A welded machine frame, 1756 mm high, needs an upright at each rear corner; 120 are needed a year. Measured up from the frame's underside, it meets 25 mm square rails running forward at the bottom and top corners, a 25 mm rail on its front face at 747 mm, and cross members on its inner face at 0, 243, 611 and 1731 mm, all flush with the frame's outside. An M8 earth screw passes through it from front to rear at 329 mm, clamping a cable lug in front and a nut behind, and when the 560 kg machine hangs from two diagonal corners the post carries 2.75 kN from a lifting lug, welded to its front face under the top rail with the eye 40 mm ahead of that face; it stands in a dry service room and no open tube end may show.

The post must match 25 mm rails and close two corners. Square S235 tube, 25 x 25 x 2.5 mm, welds directly to them and costs only saw cuts and one drilled hole.

Both ends are mitred at 45°, so post and rail close each other without caps. The long side is the full 1756 mm and faces the rear; the short side is 1706 mm.

One 9 mm hole goes through both walls, 329 mm from the lower end, and clears the M8 screw. It is the smallest section: about 220 mm² of tube less 2 x 9 x 2.5 = 45 mm² leaves 175 mm². A straight lifting pull stresses it to 2750/175 = 16 MPa. The post works hardest just under the lug, whose eye is 52.5 mm from the tube's axis. If the post alone took that bending, 2750 x 52.5 = 144,000 N mm on a section modulus of about 1480 mm³ would give 98 MPa; with 2750/220 = 12.5 MPa of pull that makes 110 MPa, under half the steel's 235.

The post is powder-coated after welding, with the rest of the frame. The coat is masked under the earth lug, which needs bare metal.

The part in FreeCAD (millimetres):

```python
"""Rear post, lying along x: its lower end is at x = 0 and its rear face looks up (+z).

FRAME_Z0 (the frame's underside), FRAME_Z1 and EARTH_Z are heights over the floor.
"""

import FreeCAD as App
import Part
from FreeCAD import Vector

TUBE, TUBE_WALL, TUBE_R = 25, 2.5, 2.5
FRAME_Z0, FRAME_Z1 = 62, 1818
CLEAR = {3: 3.4, 4: 4.5, 5: 5.5, 6: 6.6, 8: 9}

EARTH_Z = 391


def mitred_tube(length):
    """Square tube along x, long on its upper side and mitred at both ends."""
    h = TUBE / 2
    points = [(0, h), (TUBE, -h), (length - TUBE, -h), (length, h)]
    profile = Part.makePolygon([Vector(x, -h, z) for x, z in points + points[:1]])
    bar = Part.Face(profile).extrude(Vector(0, TUBE, 0))
    long_edges = [e for e in bar.Edges if e.Length > 2 * TUBE]
    bar = bar.makeFillet(TUBE_R, long_edges)

    inside = TUBE - 2 * TUBE_WALL
    bore = Part.makeBox(length, inside, inside, Vector(0, -inside / 2, -inside / 2))
    return bar.cut(bore)


tube = mitred_tube(FRAME_Z1 - FRAME_Z0)
hole = Part.makeCylinder(CLEAR[8] / 2, 2 * TUBE, Vector(EARTH_Z - FRAME_Z0, 0, -TUBE))

result = tube.cut(hole)
Part.show(result)
```
